When a mower drives into its dock, this spring contact must take hold of a fixed pin and carry 1.5 A at 21.4 V. The pin is 7.5 mm wide, enters from the front on the contact's centreline, and may be 0.7 mm off to either side. Positions count from the centre of an upright plastic post, 8.4 mm across, which the contact drops over from above. Two ribs stand 5.2 mm behind that centre, a ledge carries the contact from below, and a cover rib holds it down 10.2 mm above the ledge. The housing's front wall is 24 mm ahead, and 12 mm is free to each side. A lead is soldered on from above. The space is damp and drained, and the contact docks several times a day. 60,000 a year.

It has to be spring and conductor in one, so it is stamped from 0.61 mm phosphor bronze and nickel-plated against the damp.

The back is 10 mm high and stands between post and ribs. From each side of it a leaf bends forward by 96° and runs 20 mm straight, leaning inward. The free gap is about 5.6 mm, so a 7.5 mm pin opens each leaf by about 1 mm. The bend and half the back give way too, so each leaf is as soft as a straight cantilever of 26.4 mm. That makes about 3.4 N a side, and with a lever of some 23 mm about 125 MPa at the back. A pin 0.7 mm off centre opens one leaf by 1.7 mm, and raises it to some 280 MPa if post and ribs hold the back fast.

The tips flare outward by 40° over 4.5 mm and open the mouth to about 11.5 mm, which catches the off-centre pin.

A tab with a 2 mm eye rises from the back for the soldered lead. All bends run the same way across the strip, so a progressive die makes the piece complete.

The model, in build123d:

```python
"""Charging contact. Two long leaves with flared tips rise from its back, and grip the dock's pin, 7.5 wide, with 3.4 N each. A pin 0.7 off centre strains one to 280 MPa at most.

It is drawn lying on its back: X points up and Z to the front. The origin is the middle of the back's rear face, and the post's centre lies at z = 5.
"""

import math
from build123d import *

CONTACT_T = 0.61
CONTACT_W = 5.6
CONTACT_H = 10
CONTACT_R = 2.1
CONTACT_LEAVES = [(96, 20), (-40, 4.5)]  # each bend, and the straight after it


def tan(degrees):
    return math.tan(math.radians(degrees))


def rect(length, width, r=0, x=0, y=0):
    return [(x + a * length / 2, y + b * width / 2, r) for a, b in ((-1, -1), (1, -1), (1, 1), (-1, 1))]


CONTACT_TAB, CONTACT_EYE = (6, 4.8), 2  # its lead is soldered into the eye


def section(corners, inset=0.0, z=0.0):
    """A sketch at height z: a polygon with round corners, moved inward by inset."""
    p = [Vector(c[0], c[1], z) for c in corners]
    hand = math.copysign(1, sum(a.X * b.Y - b.X * a.Y for a, b in zip(p, p[1:] + p[:1])))
    edges, ends = [], []
    for k, corner in enumerate(corners):
        a, b = (p[k] - p[k - 1]).normalized(), (p[(k + 1) % len(p)] - p[k]).normalized()
        at = p[k] + Vector(-a.Y - b.Y, a.X + b.X) * (hand * inset / (1 + a.dot(b)))
        r = max(corner[2] - inset * hand * math.copysign(1, a.cross(b).Z), 0.3) if len(corner) > 2 and corner[2] else 0
        half_turn = math.acos(a.dot(b)) / 2
        ends.append((at - a * r * math.tan(half_turn), at + (b - a).normalized() * r * (1 / math.cos(half_turn) - 1), at + b * r * math.tan(half_turn)))
    for (start, mid, end), following in zip(ends, ends[1:] + ends[:1]):
        if (end - start).length:
            edges.append(Edge.make_three_point_arc(start, mid, end))
        edges.append(Edge.make_line(end, following[0]))
    return Face(Wire(edges))


def prism(corners, z0, z1, inset=0.0, draft=1.0):
    """A sketch extruded from z0 to z1, narrowing by its draft on the way."""
    if not draft:
        return Solid.extrude(section(corners, inset, z0), (0, 0, z1 - z0))
    return Solid.make_loft([section(corners, inset, z0).outer_wire(), section(corners, inset + abs(z1 - z0) * tan(draft), z1).outer_wire()], True)


def half_section(*corners):
    """A sketch in the XZ plane, as (r, z) or (r, z, radius), to revolve about Z."""
    return Plane.XZ * section(corners)


def sector(r0, r1, start, end, z0, z1):
    return Rot(0, 0, start) * Solid.revolve(half_section(*rect(r1 - r0, z1 - z0, 0, (r0 + r1) / 2, (z0 + z1) / 2)), end - start, Axis.Z)


t, r, (long, wide) = CONTACT_T, CONTACT_R, CONTACT_TAB
with BuildPart() as contact:
    with BuildSketch():
        Rectangle(CONTACT_H, CONTACT_W)
        with Locations(((CONTACT_H + long) / 2, 0)):
            Rectangle(long, wide)
            Circle(CONTACT_EYE / 2, mode=Mode.SUBTRACT)
    extrude(amount=t)
    end = Location(Plane((-CONTACT_H / 2, CONTACT_W / 2, t / 2), (0, 0, -1), (1, 0, 0)))  # the middle of the strip, which runs on along Y
    for angle, length in CONTACT_LEAVES:
        way = math.copysign(1, angle)
        centre = end * Pos(-way * (r + t / 2), 0)
        add(centre * sector(r, r + t, *((0, angle) if way > 0 else (180 + angle, 180)), 0, CONTACT_H))
        end = centre * Rot(0, 0, angle) * Pos(way * (r + t / 2), 0)
        add(end * prism(rect(t, length, 0, 0, length / 2), 0, CONTACT_H, draft=0))
        end *= Pos(0, length)
    mirror(about=Plane.XZ)

result = contact.part
```
